Design the piece that joins a robot's neck shaft to its head frame and stops the head at 45° each way. Datum: underside of the fixed 3 mm neck bracket, on the vertical shaft axis.

- Shaft: collar 28.5 mm across, top at 9 mm, three M4 threads on radius 8.5 mm.
- Head frame: rests at 44 mm, four M4 screws on radius 17.5 mm, 45° off the zero direction and square to each other.
- Bracket: has a cut-out to radius 25.7 mm whose ends, 57.1° either side of the zero direction, are the stops.
- Home switch: on the bracket opposite zero, radius 18 to 30 mm, top at 5.5 mm. It must see a 6 × 3 mm magnet when the head is turned 28° clockwise.
- Cables run outside radius 28 mm.

Each stop must take 5 N·m. 600 a year.

Everything here is round except the stop, so I turn it from 6061 aluminium, 50 mm across, which keeps 3 mm from the cables.

The body runs from 7 to 44 mm. A recess of 28.56 mm, 2 mm deep, centres it on the collar. The three shaft screws sit in 7.5 mm counterbores that go down to 17 mm, so M4 × 16 screws reach the shaft through 8 mm of metal. Four M4 threads in the top take the head frame. An 8 mm bore runs through the middle.

For the stop, a rim is turned below the body and milled away except for a dog 24° wide, from radius 18 to 25 mm. It hangs down into the bracket's cut-out and meets its ends after 45.1°. At 5 N·m it takes about 230 N, which bends its root to some 13 MPa, so no separate pin is needed.

The magnet's pocket is in the underside at radius 20 mm, 208° round, and passes 1.5 mm above the switch.

CAD program (build123d, mm):

```python
"""Neck hub."""

import math
from build123d import *

def sin(a):
    return math.sin(math.radians(a))


def cos(a):
    return math.cos(math.radians(a))


def tan(a):
    return math.tan(math.radians(a))


def ring(r, angles):
    return [(r * cos(a), r * sin(a)) for a in angles]


CLEAR = {3: 3.4, 4: 4.5, 5: 5.5, 6: 6.6, 8: 9}  # clearance holes
GEAR_SHAFT = 8
COLLAR_D = 28.5
COLLAR_L = 9
HUB_D = 50
HUB_GAP = 7
NECK_HUB_TOP = 44
SHAFT_HOLES, HUB_HOLES = ring(8.5, (60, 180, 300)), ring(17.5, (45, 135, 225, 315))
DOG_R, DOG_TIP, DOG_ANGLE = 18, 0.5, 24  # the stop dog is one with the flange, and reaches into the bracket's cut-out
MAGNET_R = 20
MAGNET_AT = ring(MAGNET_R, [208])  # it comes over the home switch when the head is turned 28 degrees clockwise
ON = (Align.CENTER, Align.CENTER, Align.MIN)
CUT = Mode.SUBTRACT


def rounds(points, d, z0, z1, mode=Mode.ADD, on=Plane.XY, draft=0):
    """Round bosses or holes, d across at z0, that widen by the draft toward z1."""
    low, high = (d / 2, d / 2 + abs(z1 - z0) * tan(draft))[::1 if z1 > z0 else -1]
    with Locations(*[on.location * Pos(x, y, min(z0, z1)) for x, y in points]):
        Cone(low, high, abs(z1 - z0), align=ON, mode=mode) if draft else Cylinder(low, abs(z1 - z0), align=ON, mode=mode)


def holes(points, d, z0=-50, z1=50, on=Plane.XY):
    rounds(points, d, z0, z1, CUT, on)


def lathe(*profile, mode=Mode.ADD):
    """A turned body from its (radius, z) corners."""
    revolve(Face(Wire.make_polygon([(r, 0, z) for r, z in profile])), Axis.Z, mode=mode)


HUB_SEAT = COLLAR_L + 8  # where the heads of the shaft's screws bear


def hub(top):
    lathe((COLLAR_D / 2 + 0.03, COLLAR_L), (COLLAR_D / 2 + 0.03, HUB_GAP), (HUB_D / 2, HUB_GAP), (HUB_D / 2, top), (GEAR_SHAFT / 2, top), (GEAR_SHAFT / 2, COLLAR_L))
    holes(SHAFT_HOLES, CLEAR[4], 0, top)
    holes(SHAFT_HOLES, 7.5, HUB_SEAT, top)
    holes(HUB_HOLES, 4, top, top - 9)
    with BuildSketch(Plane.XZ.rotated((0, 0, -DOG_ANGLE / 2))) as dog, Locations((DOG_R, DOG_TIP)):
        Rectangle(HUB_D / 2 - DOG_R, HUB_GAP - DOG_TIP, align=Align.MIN)
    revolve(dog.sketch, Axis.Z, DOG_ANGLE)
    holes(MAGNET_AT, 6.1, HUB_GAP, HUB_GAP + 3)


with BuildPart() as flange:
    hub(NECK_HUB_TOP)

result = flange.part
```
